This closes the end of a small actuator where its cable comes out. Take the middle of the housing's end face as datum. The face is 81 mm wide and 46 high, with 1.5 mm chamfers on its top corners and a recess 22 high and 1.5 deep in the middle of each side, narrowing to 20.4 high at its floor. It has four M2.5 tapped holes on 72 × 37 mm, centred on the datum.

The 7.5 mm cable is held by a snap-in strain relief, centred 3 mm above the datum and 4.5 mm towards the motor side, which is on the left seen from outside. It needs a 12.7 mm round hole with two upright flats 11.4 mm apart, and grips a panel up to 2.4 mm thick. Nothing may stand proud of the housing's sides, and screw heads must lie flush. The cover sees only tugs on the cable, in dry indoor air. We need 1,500 a year.

A flat plate does this job, so it is laser-cut from 2 mm 5052-H32 with no bends. The thickness suits two things at once: the strain relief snaps in with 0.4 mm of float, and a countersink for a flush M2.5 head goes 1.35 mm deep without breaking through.

The outline is 80 × 45 mm, 0.5 mm inside the housing at top, bottom and sides, so a small misfit doesn't leave an edge standing out. Its top corners are chamfered like the housing's, and a notch on each side follows the recess there. The notch is 23 mm high, 1 mm more than the recess's mouth, which puts the edge at least 0.5 mm inside there too. With a notch 21 mm high, the plate would stand up to 0.23 mm out over the recess's sloping wall at each end of it.

The hole's two flats stop the strain relief from turning when the cable is twisted. They are cut in the same pass as the outline, which also fixes the hole's place. The four screw holes are 2.9 mm, countersunk to 5.6 mm on the outer face.

CAD program (CadQuery, mm):

```python
"""Cable cover.

The origin is the middle of the housing's end face: Z points outwards, Y up and X away from the motor side.
LEAD_Y and LEAD_Z count from elsewhere: from the actuator's output axis, 25 mm inside the side away from the motor, and from its base.
"""

import cadquery as cq

DEPTH = 81
HEIGHT = 46
COVER_T = 2
AXIS_TO_SIDE = 25
FRONT, BACK = -AXIS_TO_SIDE, DEPTH - AXIS_TO_SIDE
MID_Y, MID_Z = (FRONT + BACK) / 2, HEIGHT / 2
BAND_W = 22
CLEAR = {2.5: 2.9, 3: 3.4}
COVER_INSET, COVER_R, COVER_CHAMFER, COVER_NOTCH, COVER_NOTCH_R = 0.5, 1.5, 1.2, 1.5, 0.5
COVER_W, COVER_H = DEPTH - 2 * COVER_INSET, HEIGHT - 2 * COVER_INSET
COVER_M = 2.5
COVER_SINK_D = 5.6
COVER_PITCH_Y, COVER_PITCH_Z = 72, 37
COVER_HOLES = [(i * COVER_PITCH_Y / 2, j * COVER_PITCH_Z / 2) for i, j in ((1, 1), (-1, 1), (-1, -1), (1, -1))]
LEAD_Y = 20
LEAD_Z = 26
BUSH_HOLE = 12.7
BUSH_FLATS = 11.4


def make_belt_cover():
    notches = (
        cq.Workplane("XY")
        .rarray(COVER_W, 1, 2, 1)
        .rect(2 * COVER_NOTCH, BAND_W + 2 * COVER_INSET)
        .extrude(COVER_T)
        .edges("|Z")
        .fillet(COVER_NOTCH_R)
    )
    return (
        cq.Workplane("XY")
        .rect(COVER_W, COVER_H)
        .extrude(COVER_T)
        .edges("|Z and >Y")
        .chamfer(COVER_CHAMFER)
        .edges("|Z and <Y")
        .fillet(COVER_R)
        .cut(notches)
        .faces(">Z")
        .workplane(origin=(0, 0, 0))
        .pushPoints(COVER_HOLES)
        .cskHole(CLEAR[COVER_M], COVER_SINK_D, 90)
    )


def bush_cutout():
    flats = cq.Workplane("XY").rect(BUSH_FLATS, 2 * BUSH_HOLE).extrude(COVER_T)
    return cq.Workplane("XY").circle(BUSH_HOLE / 2).extrude(COVER_T).intersect(flats)


blank, cutout = make_belt_cover(), bush_cutout()
result = blank.cut(cutout.translate((MID_Y - LEAD_Y, LEAD_Z - MID_Z, 0)))
```
